Could you draw the hook that keeps a drone's folding arm straight on the ground? In flight the joint holds itself shut.

Take the hook's own 6 mm pivot pin as the datum. The catch, another 6 mm pin, stands 17 mm in front at the same height and pulls forward with about 170 N. The hook works between cheeks 10 mm apart, over a flat pad 7 mm below the pivot. The pad reaches 25 mm behind the pivot and, with the arm folded, only 9 mm in front. A coil spring 6 mm across stands in the pad 13 mm behind the pivot, in a seat 2.5 mm deep, and is 12 mm long as fitted.

When the arm is swung up, the catch arrives nearly level from the front and must lift the hook by itself. A gloved thumb releases it. While the arm is folded, nothing but this part keeps the hook at the right height. Mud and spray. 1,800 a year.

The hook is one profile, 9.6 mm thick, which leaves 0.2 mm of play each side between the cheeks. It is milled from 7075-T6 and anodised. Above the catch 6.8 mm of depth remains. The pull of 170 N acts about 6.4 mm below its middle, which gives some 17 MPa in all, so stiffness and wear matter more than strength.

The throat has 0.08 mm of play in front of the pin and 0.28 mm behind it. Its front wall leans by 3°, so that the pull draws the hook down instead of lifting it.

The nose slopes, so the arriving pin pushes it up and the spring snaps it shut. For that the nose must wait at the right height. A toe under the hook rests on the pad when the catch is away.

The tail reaches 21 mm back for the thumb. It meets the pad after 19.5°, which is its stop. A 6.6 mm pocket in its underside, 2.5 mm deep above the pivot's height, keeps the spring in place.

The part in OpenSCAD (millimetres):

```openscad
// Latch. Its spring presses the hook onto the catch pin, and a thumb on its tail lifts it. With the arm folded its toe rests on the pad, so that its ramp meets the pin.

$fn = 96;

PIN_D = 6;
LATCH_X = -9;
LATCH_Z = 32;
CATCH_X = 8;
HOOK_PLAY = 0.08;  // the pins add 0.1 of play
PAD_Z = 25;
LATCH_W = 9.6;
LATCH_TAIL = 21;
LATCH_HUB = 5.5;
LATCH_TOE = [8, PAD_Z - LATCH_Z + 0.4];
THROAT_CORNER = 2.2;
HOOK_RAKE = 3;  // the rake makes the arm's weight draw the hook shut
SPRING_X = -22;
SPRING_SEAT = 2.5;
SPRING_POCKET = 6.6;
SPRING_L = LATCH_Z - PAD_Z + 2 * SPRING_SEAT;

catch = CATCH_X - LATCH_X;
throat = PIN_D / 2 + HOOK_PLAY;
roof = PIN_D / 2;
side_corner = 3;

// The arc of radius r that rounds corner b between its neighbours a and c
function arc(a, b, c, r) =
    let (u = (a - b) / norm(a - b),
         v = (c - b) / norm(c - b),
         half = acos(u * v) / 2,
         centre = b + (u + v) / norm(u + v) * r / sin(half),
         start = b + u * r / tan(half) - centre,
         from = atan2(start[1], start[0]),
         turn = (180 - 2 * half) * sign(cross(-u, v)),
         steps = ceil($fn * abs(turn) / 360) + 1)
    [for (i = [0:steps]) centre + r * [cos(from + turn * i / steps), sin(from + turn * i / steps)]];

// Each point is [x, y, corner radius]
function rounded(points) =
    let (n = len(points), xy = [for (p = points) [p[0], p[1]]])
    [for (i = [0:n - 1])
        each points[i][2] > 0
            ? arc(xy[(i + n - 1) % n], xy[i], xy[(i + 1) % n], points[i][2])
            : [xy[i]]];

module throat_cut() {
    polygon(rounded([
        [-throat - 0.2, roof, THROAT_CORNER],
        [-throat - 0.2, 0, 0],
        [-throat - 1.5, -LATCH_HUB, 0],
        [throat - LATCH_HUB * tan(HOOK_RAKE), -LATCH_HUB, 0],
        [throat + roof * tan(HOOK_RAKE), roof, THROAT_CORNER]
    ]));
}

module side() {
    difference() {
        polygon(rounded([
            [-LATCH_TAIL, 0, 0],
            [-LATCH_HUB - 3, 0, side_corner],
            [-4, -LATCH_HUB, side_corner],
            [LATCH_TOE[0], LATCH_TOE[1], 0],
            [catch - throat - 0.8, -3, 0],
            [catch + throat + 1, -3, 0],
            [catch + 11, 3.5, 0],
            [catch + 7, 9.5, side_corner],
            [2, 10.5, side_corner],
            [-LATCH_TAIL, 4.5, side_corner]
        ]));
        translate([catch, 0]) throat_cut();
        circle(d = PIN_D);
    }
}

module latch() {
    difference() {
        rotate([90, 0, 0])
            linear_extrude(height = LATCH_W, center = true)
                side();
        translate([SPRING_X - LATCH_X, 0, SPRING_SEAT - SPRING_L])
            cylinder(d = SPRING_POCKET, h = SPRING_L);
    }
}

latch();
```
